- Foot of a wafer exchange robot that one person lifts in. It joins the robot to a steel deck, 1 mm clear of it, and is levelled from above. 60 a year.
- Datum: middle of the deck's M5 bolts at (±102, ±28); x lengthwise, z from the underside.
- Rests on M4 set screws at (102, ±14) and a foot at (-102, 0), shank 4 × 4 mm. Each bolt pulls 1.5 kN.
- Column: M5 threads (12, -30.5), (12, 13.5); 4 mm dowels (12, 2.5), (12, 24.5).
- M4 threads in brace (-75, -31.5), (-61, -31.5) and manifold (84, -29.5), (72, -3.5).
- M4 screws from above: lift motor (29, 14.5), (55, 14.5).
- M3 screws from above: tube post (-61.5, 17.5), (-52.5, 17.5); tie mounts (-85, ±8.5); earth (-20, 23.5).
- Covers: x ±97, y -38.5 to 31.5, from z 9.5.
- Room: 240 × 85 mm.

Three supports cannot rock, so the plate has two M4 threads in front and a blind hole for the foot at the rear. The hole is 4.5 mm deep, so the 4 mm shank never bottoms and the foot's shoulder takes the load.

The plate is milled from 6061-T6 and black anodised. At 214 × 72 × 9 mm, less its holes, it is 134 cm³, or 0.36 kg; steel would weigh 1.1 kg. The outline and all holes are cut from the underside in one set-up, which keeps the column, motor and deck bolts true to each other.

The length carries the deck bolts 5 mm beyond the covers, where a key reaches them from above, with 5 mm more to each end.

The column, brace and manifold are screwed on from below. Their heads must not reach the deck, so M5 heads are sunk 5.5 mm and M4 heads 4.5 mm. Of the 9 mm thickness, 3.5 and 4.5 mm remain under them. The levelling screws get the full 9 mm of thread. The column's dowels are pressed into 3.98 mm holes.

The part in build123d (millimetres):

```python
"""Base plate. The brief's datum, the middle of the deck bolts, is at y = 3.5 here: take 3.5 from each y to get the brief's."""

from build123d import *

UP = (0, 0, 1)
STANDING = (Align.CENTER, Align.CENTER, Align.MIN)
CLEAR = {2: 2.4, 3: 3.4, 4: 4.5, 5: 5.5}
COUNTERBORE = {3: 6.5, 4: 8, 5: 10}
SINK = {3: 3.5, 4: 4.5, 5: 5.5}
DOWEL_D = 4
PRESS = 0.02  # pin holes are reamed this much under
DRILL_POINT = 0.3
LEAD_IN = 0.5
SLIP = 0.1  # play of the foot's shank in its hole
AXIS_X, AXIS_Y = -57, -10
UPRIGHT_X = 12
BASE_L, BASE_W, BASE_T, BASE_Y, BASE_EDGE = 214, 72, 9, 1, 0.4
MOUNT_X, MOUNT_Y, MOUNT_PITCH, LEVEL_PITCH = 102, 3.5, 56, 28
MOUNT_HOLES = [(end * MOUNT_X, MOUNT_Y + side * MOUNT_PITCH / 2) for end in (1, -1) for side in (-1, 1)]
LEVELLERS = [(MOUNT_X, MOUNT_Y + side * LEVEL_PITCH / 2) for side in (-1, 1)]
PIVOT_AT = (-MOUNT_X, MOUNT_Y)
PIVOT_SHANK_D = 4
PIVOT_SHANK_L = 4
FRAME_LEFT = -33
FOOT_SCREW_Y, FOOT_DOWEL_Y = (-27, 17), (6, 28)
BRACE_FOOT_X = (-82, -54)
BRACE_FOOT_T = 10
BRACE_FOOT_SCREWS = [(sum(BRACE_FOOT_X) / 2 + side * 7, FRAME_LEFT + BRACE_FOOT_T / 2) for side in (-1, 1)]
SCREW_X = -30
MOTOR_LEG_Y = 28
MOTOR_LEG_SLOTS = (-13, 13)
LIFT_PITCH = 2
LIFT_TEETH = 24
LIFT_BELT_L = 192
LIFT_SPAN = (LIFT_BELT_L - LIFT_TEETH * LIFT_PITCH) / 2
LIFT_MOTOR_X = SCREW_X + LIFT_SPAN
MANIFOLD_SCREWS = [(84, -26), (72, 0)]
GUIDE_X = AXIS_X
GUIDE_Y = 31
GUIDE_HOLES = (-4.5, 4.5)
GUIDE_SCREWS = [(GUIDE_X + x, GUIDE_Y - 10) for x in GUIDE_HOLES]
BASE_TIES = [(-85, MOUNT_Y + side * 8.5) for side in (-1, 1)]
EARTH_AT = (-20, 27)


def at(point, way=UP, across=None):
    """A place whose z axis points along way, and whose x axis along across."""
    return Location(Plane(origin=point, x_dir=across, z_dir=way))


def drill(points, way, diameter, depth):
    with Locations(*[at(point, way) for point in points]):
        Cylinder(diameter / 2, depth, align=STANDING, mode=Mode.SUBTRACT)


def blind(points, way, diameter, depth):
    """Holes that end in the drill's point."""
    drill(points, way, diameter, depth)
    with Locations(*[at(point, way) * Pos(0, 0, depth) for point in points]):
        Cone(diameter / 2, 0, DRILL_POINT * diameter, align=STANDING, mode=Mode.SUBTRACT)


def counterbore(points, way, size, depth, through):
    drill(points, way, CLEAR[size], through)
    drill(points, way, COUNTERBORE[size], depth)


with BuildPart() as base:
    with BuildSketch():
        with Locations((0, BASE_Y)):
            Rectangle(BASE_L, BASE_W)
    extrude(amount=BASE_T)
    chamfer(base.edges().group_by(Axis.Z)[-1], BASE_EDGE)
    drill([(x, y, 0) for x, y in MOUNT_HOLES], UP, CLEAR[5], BASE_T)
    drill([(x, y, 0) for x, y in LEVELLERS], UP, 4, BASE_T)
    # Fastenings of the pivot foot, upright, brace, lift motor, manifold and wiring
    blind([(*PIVOT_AT, 0)], UP, PIVOT_SHANK_D + SLIP, PIVOT_SHANK_L + LEAD_IN)
    counterbore([(UPRIGHT_X, y, 0) for y in FOOT_SCREW_Y], UP, 5, SINK[5], BASE_T)
    drill([(UPRIGHT_X, y, 0) for y in FOOT_DOWEL_Y], UP, DOWEL_D - PRESS, BASE_T)
    counterbore([(x, y, 0) for x, y in BRACE_FOOT_SCREWS + MANIFOLD_SCREWS], UP, 4, SINK[4], BASE_T)
    drill([(LIFT_MOTOR_X + x, AXIS_Y + MOTOR_LEG_Y, 0) for x in MOTOR_LEG_SLOTS], UP, 4, BASE_T)
    drill([(x, y, 0) for x, y in [*GUIDE_SCREWS, *BASE_TIES, EARTH_AT]], UP, 3, BASE_T)

result = base.part
```
